- Turns two 1.6 mm cables' pull into ankle torque: 30 N m from 750 N, either way. 200 a year.
- Datum: pivot axis, rim mid-plane; angles from straight up at mid-travel, y toward the leg. Swing ±40°.
- Fork round the pivot: 11 mm gap. Window for the rim above it: 8.5 wide, 27 to 44.5 mm up, with full-round ends. Upright 20 wide. The pulley enters from below.
- Pivot: 6 mm bolt; bearing inner rings at y ±5.3.
- A separate rim segment fills ±25° and laps to ±43°, joint at y −1.25; M2 screws at radius 35, ±34°.
- Torque arm: face at y 12; M3 bolts at radius 27, ±94° and ±118°; 3 mm dowels at ±106°.
- Fixed stops: round seats of 4.2 mm radius, centred at radius 27, ±54°, y 5.5 to 10; 1,140 N.
- Sensor gear: module 1, 14 teeth, 16 mm above the pivot.
- Cable crimps: 4.8 × 5 mm.

30 N m from 750 N needs a 40 mm cable radius, so the groove's floor is 78.4 mm across under a 1.6 mm cable.

A closed rim could not enter the fork. The top 50° is left out, and thinned laps on each side take the separate segment. The cables wrap opposite sides and end at a notch at the bottom, whose flanks hold the crimps.

The rim is 6.5 mm wide, 1 mm clear a side in the straight part of the window; its outer corners pass the window's round top with 0.3 mm. The spoke through the fork is 9.6 mm thick, 0.7 mm clear a side. Below the pivot a yoke joins rim, hub and pads, cut back so that it passes the upright.

The dowels, 52 mm apart, carry the torque at 580 N each; the bolts clamp. The pads also land on the stops, so no extra piece is needed.

Seven teeth of an 18-tooth gear are cut on the spoke: 9 + 7 mm gives the 16 mm centre distance.

7075 takes the repeated load in this thin section. Outline, teeth, groove and bores are milled in one set-up, so they share one axis.

The model, in build123d:

```python
"""Pulley. Turns inside the clevis."""

import math
from build123d import *

SWING = 60  # what the yoke clears, each way; the pads land on the stops at 40
CLEAR = {2: 2.4, 3: 3.4, 4: 4.5, 5: 5.5}
LEAD_IN = 0.3
CABLE_D = 1.6
TUBE = 20
PULLEY_D, RIM_R, RIM_W, GROOVE_W = 80, (35.5, 42.5), 6.5, 2.5
SPOKE_R, SPOKE_ANGLE, SPOKE_T, NAVE_R, YOKE_Z, ANCHOR_Z = 5.5, 12, 9.6, 15.5, -17, -32
PIVOT_D = 6
PIVOT_SEAT_D, PIVOT_BEARING_W, PIVOT_FLANGE_D, PIVOT_FLANGE_T = PIVOT_BEARING = 17, 6, 19, 1.2
BEARING_Y = TUBE / 2 + 0.1 + PIVOT_FLANGE_T  # the flanges stay 0.1 off the clevis
HUB_Y, HUB_END_D = BEARING_Y - PIVOT_BEARING_W, 9  # the nut clamps the hub between the inner rings
LAP_ANGLES, LAP_Y, LAP_SCREW_R, LAP_BOSS_D = (25, 43), -GROOVE_W / 2, 35, 8
BOLT_R, BOLT_ANGLES, PAD_W = 27, (94, 118), 8.4
DOWEL_D = 3
DOWEL_DEPTH = 7
CRIMP_ANGLE = 7
CRIMP_L = 5
MODULE = 1
PULLEY_TEETH = 18
SECTOR_TEETH = 7
BACKLASH = 0.04
SECTOR_W = 3
ROOT_R = 0.55
TRANSDUCER_Y = 12
CUT = Mode.SUBTRACT
STANDING = (Align.CENTER, Align.CENTER, Align.MIN)
FRONT = (0, -1, 0)
BACK = (0, 1, 0)
PLUS_X = (1, 0, 0)


def at_y(y):
    """Sketch plane with x across and z up; a positive extrusion goes toward -y."""
    return Plane.XZ.offset(-y)


def facing(at, way):
    """A place whose z points the given way."""
    return Location(Plane(at, x_dir=BACK if abs(Vector(way).X) > 0.9 else Vector(way).cross(Vector(PLUS_X)).cross(Vector(way)), z_dir=way))


def polar(radius, angle):
    """(x, z) at an angle from straight up."""
    return radius * math.sin(math.radians(angle)), radius * math.cos(math.radians(angle))


def both_sides(half):
    return half + [(-p[0], *p[1:]) for p in reversed(half) if p[0]]


def rounded(corners):
    """The face inside corners (x, y) or (x, y, radius)."""
    points, arcs = [Vector(c[0], c[1]) for c in corners], []
    for k, corner in enumerate(corners):
        here, radius = points[k], corner[2] if len(corner) > 2 else 0
        a, b = (points[k - 1] - here).normalized(), (points[(k + 1) % len(points)] - here).normalized()
        half = math.radians(a.get_angle(b)) / 2
        reach = radius / math.tan(half)
        arcs.append((here + a * reach, here + (a + b).normalized() * (radius / math.sin(half) - radius), here + b * reach) if radius else (here,))
    edges = []
    for arc, following in zip(arcs, arcs[1:] + arcs[:1]):
        edges += [Edge.make_three_point_arc(*arc)] if len(arc) == 3 else []
        edges.append(Edge.make_line(arc[-1], following[0]))
    face = Face(Wire(edges))
    return face if face.normal_at().Z > 0 else -face


def wedge(start, end):
    """A sector of the x-z sketch between two angles from straight up."""
    return rounded([(0, 0), *(polar(200, start + (end - start) * k / 4) for k in range(5))])


def boss(at, way, d, length, mode=Mode.ADD):
    with Locations(facing(at, way)):
        Cylinder(d / 2, length, align=STANDING, mode=mode)


def hole(at, way, d, depth):
    boss(at, way, d, depth, CUT)


def lead_in(at, way, d):
    with Locations(facing(at, way)):
        Cone(d / 2 + LEAD_IN, d / 2, LEAD_IN, align=STANDING, mode=CUT)


def countersink(at, way, size, depth):
    """Clearance hole with the cone of an ISO 10642 head."""
    hole(at, way, CLEAR[size], depth)
    with Locations(facing(at, way)):
        Cone(1.12 * size, size / 2, 0.62 * size, align=STANDING, mode=CUT)


def gear_outline(teeth, count=None, base_corner=None):
    """Involute teeth of 20 degrees, one pointing up. With a count: only so many, with round roots, on a base that runs down to a corner each side."""
    pitch, step = MODULE * teeth / 2, 360 / teeth
    base, root, tip = pitch * math.cos(math.radians(20)), pitch - 1.25 * MODULE, pitch + MODULE
    involute = lambda r: math.tan(math.acos(base / r)) - math.acos(base / r)
    half = lambda r: math.degrees((math.pi * MODULE - BACKLASH) / 4 / pitch + involute(pitch) - involute(r))
    foot, middles, edges = root + ROOT_R * bool(count), [step * (k - (count or teeth) // 2) for k in range(count or teeth)], []
    for mid in middles:
        for s in (-1, 1):
            edges.append(Edge.make_line(polar(foot, mid + s * half(base)), polar(base, mid + s * half(base))))
            edges.append(Edge.make_three_point_arc(*(polar(r, mid + s * half(r)) for r in (base, pitch, tip))))
        edges.append(Edge.make_line(polar(tip, mid - half(tip)), polar(tip, mid + half(tip))))
        if count and mid == middles[-1]:
            corners = both_sides([polar(foot, mid + half(base)), base_corner])
            edges += map(Edge.make_line, corners, corners[1:])
        else:
            edges.append(Edge.make_three_point_arc(polar(foot, mid + half(base)), polar(root, mid + step / 2), polar(foot, mid + step - half(base))))
    return Face(Wire(edges))


LAP_SCREWS = [polar(LAP_SCREW_R, s * sum(LAP_ANGLES) / 2) for s in (-1, 1)]
PULLEY_BOLTS = [polar(BOLT_R, s * angle) for s in (-1, 1) for angle in BOLT_ANGLES]
DOWELS = [polar(BOLT_R, s * sum(BOLT_ANGLES) / 2) for s in (-1, 1)]
CRIMPS = [Rot(0, -s * CRIMP_ANGLE, 0) * facing((0, 0, 0.05 - PULLEY_D / 2), (-s, 0, 0)) for s in (-1, 1)]  # z toward the notch
SPOKE_APEX = SPOKE_R / math.sin(math.radians(SPOKE_ANGLE))


def spoke_edge(z):
    return (SPOKE_APEX - z) * math.tan(math.radians(SPOKE_ANGLE)), z


def pulley_plan():
    """Rim and yoke. The yoke's upper edges would still clear the upright by 0.8 at 60 degrees either way, past the stops."""
    clear, lean, spread = TUBE / 2 + 0.8, math.radians(SWING), math.tan(math.radians(SPOKE_ANGLE))
    notch = (SPOKE_APEX * spread * math.cos(lean) - clear) / (spread * math.cos(lean) + math.sin(lean))
    far = polar(PULLEY_D, SWING + math.degrees(math.asin(clear / PULLEY_D)))
    seat = [(CRIMPS[1] * Pos(0, 0, -CRIMP_L / 2)).position + Vector(*polar(1, 180 - CRIMP_ANGLE)).rotate(Axis.X, 90) * k for k in (-4.2, 6)]
    with BuildSketch() as sketch:
        Circle(RIM_R[0])
        add(rounded(both_sides([spoke_edge(0), (*spoke_edge(notch), 3), far, (far[0], YOKE_Z)])), mode=CUT)
        with Locations((0, ANCHOR_Z)):
            Rectangle(PULLEY_D, PULLEY_D, align=(Align.CENTER, Align.MAX), mode=CUT)
        with Locations(*LAP_SCREWS):
            Circle(LAP_BOSS_D / 2, mode=CUT)
        fillet([v for v in sketch.vertices() if abs(math.hypot(v.X, v.Y) - RIM_R[0]) < 0.01 and abs(v.X) > 0.1], 3)
    with BuildSketch() as plan:
        Circle(RIM_R[1])
        add(sketch.sketch, mode=CUT)
        add(rounded([(s * p.X, p.Z, r) for s in (1, -1) for p, r in list(zip(seat, (1.6, 0)))[::s]]), mode=CUT)  # the crimps bear on the flanks of this notch
    return plan.sketch


def nave_plan():
    with BuildSketch() as plan:
        add(pulley_plan())
        add(rounded(both_sides([spoke_edge(YOKE_Z), (0, SPOKE_APEX, SPOKE_R)])))
        Circle(NAVE_R, mode=Mode.INTERSECT)
    return plan.sketch


def sector_plan():
    return gear_outline(PULLEY_TEETH, SECTOR_TEETH, spoke_edge(-3))


def pad_plan():
    with BuildSketch() as plan:
        for a, b in (PULLEY_BOLTS[:2], PULLEY_BOLTS[2:]):
            SlotCenterPoint((Vector(a) + Vector(b)) / 2, b, PAD_W)
    return plan.sketch


with BuildPart() as part:
    with BuildSketch(Plane.XZ):
        add(pulley_plan())
    extrude(amount=RIM_W / 2, both=True)
    with BuildSketch(Plane.XZ):
        Circle(RIM_R[1] + 1)
        Circle((PULLEY_D - CABLE_D) / 2, mode=CUT)
    extrude(amount=GROOVE_W / 2, both=True, mode=CUT)
    for y, angle in ((RIM_W, LAP_ANGLES[0]), (0, LAP_ANGLES[1])):  # gap and laps for the bridge
        with BuildSketch(at_y(LAP_Y - y)):
            add(wedge(-angle, angle))
        extrude(amount=-2 * RIM_W, mode=CUT)
    extrude(at_y(0) * pad_plan(), amount=TRANSDUCER_Y, dir=BACK)  # the transducer's seats
    # Hub and spoke, with the teeth that turn the sensor
    extrude(Plane.XZ * nave_plan(), amount=SPOKE_T / 2, both=True)
    extrude(Plane.XZ * sector_plan(), amount=SECTOR_W / 2, both=True)
    boss((0, -HUB_Y, 0), BACK, HUB_END_D, 2 * HUB_Y)
    hole((0, -HUB_Y, 0), BACK, PIVOT_D, 2 * HUB_Y)
    lead_in((0, -HUB_Y, 0), BACK, PIVOT_D)
    for x, z in PULLEY_BOLTS:
        countersink((x, -RIM_W / 2, z), BACK, 3, TUBE)
    for x, z in DOWELS:
        hole((x, TRANSDUCER_Y, z), FRONT, DOWEL_D, DOWEL_DEPTH)
        hole((x, TRANSDUCER_Y, z), FRONT, DOWEL_D - 0.2, TUBE)
        lead_in((x, TRANSDUCER_Y, z), FRONT, DOWEL_D)
    for x, z in LAP_SCREWS:
        countersink((x, -RIM_W / 2, z), BACK, 2, RIM_W)

result = part.part
```
